- Catches rinse water, 5 L/min, and reagent spills under a tank deck, and leads them to a drain.
- Datum, mm: x from mid-width, y back from the machine's front, z up from the bench.
- Flat end plates at x = −404 and 464 are welded on; they stand on bearers whose tops are at z = 100. Room: y 221 to 588.
- Deck: z 247 to 249, load 220 N. Its front lip has its face at y = 224 and M4 threads at x = −330, −30 and 240, z = 238.
- Sump: 45 diameter, upright, at x = −360, y = 486, rim at z = 107.5.
- Through the rear wall: a 15 mm pipe at x = −270, z = 132.5, and an M12 level sensor at x = −225, z = 155.
- If the drain blocks, water rises to the sensor.
- Wetted by ethanol, xylene and stains. 200 a year.

Hardly anything may stand in the basin, so its floor has to fall towards the sump at the rear left; only a film of up to 0.7 mm, held back by the edge of the sump's hole, stays in the corner behind it. A pressed floor with two falls would need a tool. Instead, a plain trough of 2 mm stainless 316 is bent twice and set at an angle.

The floor falls 1.5° to the back, 7.9 mm over 300 mm, and the trough tilts 0.6° to the left, 9.1 mm over its 868 mm. Ends and upper edges are laser cut on the slant, so that they come out upright and level in place. The lowest point stays 5 mm above the bearers.

The rear wall stops at z = 247 and carries the deck. The front wall stands outside the deck's lip and rises to z = 255, 6 mm above the deck, so spills above the basin cannot run off forwards.

Pipe and sump get 0.3 mm of play in their holes for welding. When water reaches the sensor, over 90 mm of wall still stands above it.

CAD program (CadQuery, mm):

```python
"""Basin, drawn before it is tilted: x from its left end, y from the machine's front, z up from 105 above the bench. BASIN sets it in its place."""

import math
import cadquery as cq

T = 2  # sheet of the cabinet and the wet parts
WALL = 588  # back end of the basin's room
RIM = 277
DECK = 249
ROWS = [270 + 69 * k for k in range(4)]
DECK_FRONT = 224
BASIN_X0, BASIN_X1, BASIN_Y0, BASIN_Y1, BASIN_Z = -404, 464, DECK_FRONT - T, 522, 105
FALL_LEFT, FALL_BACK = 0.6, 1.5  # degrees by which the basin's floor falls to the sump
FEED_X = -270
FEED_Z = 132.5
FEED_D = 15
DRAIN_X = -360
SUMP_Y = 486
SUMP_TOP = 107.5
SUMP_D = 45
PIPE_PLAY = 0.3  # of the holes that pipes and sump are welded into
LEVEL_X, LEVEL_Z = -225, 155  # between the places where two rinse tanks overflow

BASIN = cq.Location((BASIN_X0, 0, BASIN_Z), (0, 1, 0), -FALL_LEFT)
SUMP = cq.Location((DRAIN_X, SUMP_Y, SUMP_TOP))
DECK_SCREWS = [(x, DECK - 11) for x in (-330, -30, 240)]

y0, y1, high = BASIN_Y0, BASIN_Y1, RIM - BASIN_Z
fall = math.radians(FALL_BACK)
level = BASIN.inverse


def trough(inset, radius):
    """A block with the basin's sloping floor, its walls and floor moved in by inset."""
    front, back = y0 + inset, y1 - inset
    lift = inset / math.cos(fall)
    return (
        cq.Workplane("YZ", origin=(-10, 0, 0))
        .polyline([
            (front, high),
            (front, (y1 - front) * math.tan(fall) + lift),
            (back, (y1 - back) * math.tan(fall) + lift),
            (back, high),
        ])
        .close()
        .extrude(BASIN_X1 - BASIN_X0 + 20)
        .edges("|X and (not >Z)")
        .fillet(radius)
    )


# The room in the cabinet, which trims the ends and the upper edges
room = (
    cq.Workplane("YZ", origin=(BASIN_X0, 0, 0))
    .polyline([(0, 0), (WALL, 0), (WALL, DECK - T), (ROWS[0], DECK - T), (ROWS[0], DECK + 6), (0, DECK + 6)])
    .close()
    .extrude(BASIN_X1 - BASIN_X0)
)

# The sump's hole is square to the floor's fall to the back
sump_seat = (
    cq.Location((level * SUMP).toTuple()[0])
    * cq.Location((0, 0, 0), (1, 0, 0), -FALL_BACK)
    * cq.Location((0, 0, 5))
)
sump_hole = cq.Workplane(cq.Plane(sump_seat)).circle((SUMP_D + PIPE_PLAY) / 2).extrude(-12)

# Holes through the back and front walls, placed in the cabinet
back_wall = cq.Workplane("XZ", origin=(0, y1, 0))
feed_hole = back_wall.center(FEED_X, FEED_Z).circle((FEED_D + PIPE_PLAY) / 2).extrude(12)
level_hole = (
    cq.Workplane("XZ", origin=(0, y1, 0)).center(LEVEL_X, LEVEL_Z).circle(12.5 / 2).extrude(12)
)
screw_holes = (
    cq.Workplane("XZ", origin=(0, y0, 0)).pushPoints(DECK_SCREWS).circle(4.5 / 2).extrude(-12)
)

basin = (
    trough(0, 2 * T)
    .cut(trough(T, T))
    .intersect(cq.Workplane(obj=room.val().moved(level)))
    .cut(sump_hole)
)
for tool in (feed_hole, level_hole, screw_holes):
    basin = basin.cut(cq.Workplane(obj=tool.val().moved(level)))

result = basin
```
